The rear door of a small outdoor robot is a flat 3 mm aluminium sheet that presses on a foam seal. Between its fixings at the two sides it would bow and leak. Two stiffeners on its outer face prevent this.

- Each sits on three M4 studs in one row, at the door's middle and 100 mm to either side. The studs stand 9 mm out of the sheet and take lock nuts 5 mm high.
- The sheet is flat over 275 mm between its bent ears, which stand 25 mm out. Their lower corners are cut: 11 mm at the door's lower edge, the full 25 mm from 20 mm above it. The lower stud row is 16 mm above that edge.
- Room in height: from 13 mm above the stud row to 16 mm below it.
- The foam pushes along the door's edge with about 0.5 N per mm of length. The door may bow by a few tenths of a millimetre.
- Rain, mud and knocks.
- Yearly need: 40.

The job is bending stiffness over about 270 mm. Half the door's height, a strip of 77 × 3 mm, would bow by 5 × 0.5 × 270⁴ / (384 × 70,000 × 173) = 2.9 mm under the foam.

A stock angle of 20 × 20 × 2 mm in 6063 has a second moment of area of about 2,900 mm⁴, and on its own it bows by only 0.17 mm. One leg lies on the door and the other stands out by 20 mm. On the upper rib that is inside the depth of the ears. The lower rib must be fitted with its standing leg above the studs: below them the leg would stick out 5 to 6 mm past the ears' cut corners and take the knocks. A flat bar on the sheet would have to be far thicker for the same stiffness.

The 2 mm wall and the 5 mm nut use 7 of the studs' 9 mm. The holes are 4.5 mm and sit 12 mm up the leg, so the nuts clear the standing leg. At 270 mm long it stays on the flat between the door's bends. It is sawn, drilled in a jig and powder coated.

The part in CadQuery (millimetres):

```python
"""Door rib."""

import cadquery as cq

CLEAR = {3: 3.4, 4: 4.5, 5: 5.5, 6: 6.6}  # ISO 273 medium
CROSS_SCREWS_Y = (-100, 0, 100)
DOOR_RIB = (20, 2, 270)
DOOR_STUD_Z = 12

leg, wall, long = DOOR_RIB
rib = (
    cq.Workplane("XZ")
    .polyline([(0, 0), (leg, 0), (leg, wall), (wall, wall), (wall, leg), (0, leg)])
    .close()
    .extrude(long / 2, both=True)
)
screw_holes = (
    cq.Workplane("YZ")
    .pushPoints([(y, DOOR_STUD_Z) for y in CROSS_SCREWS_Y])
    .circle(CLEAR[4] / 2)
    .extrude(wall)
)

result = rib.cut(screw_holes)
```
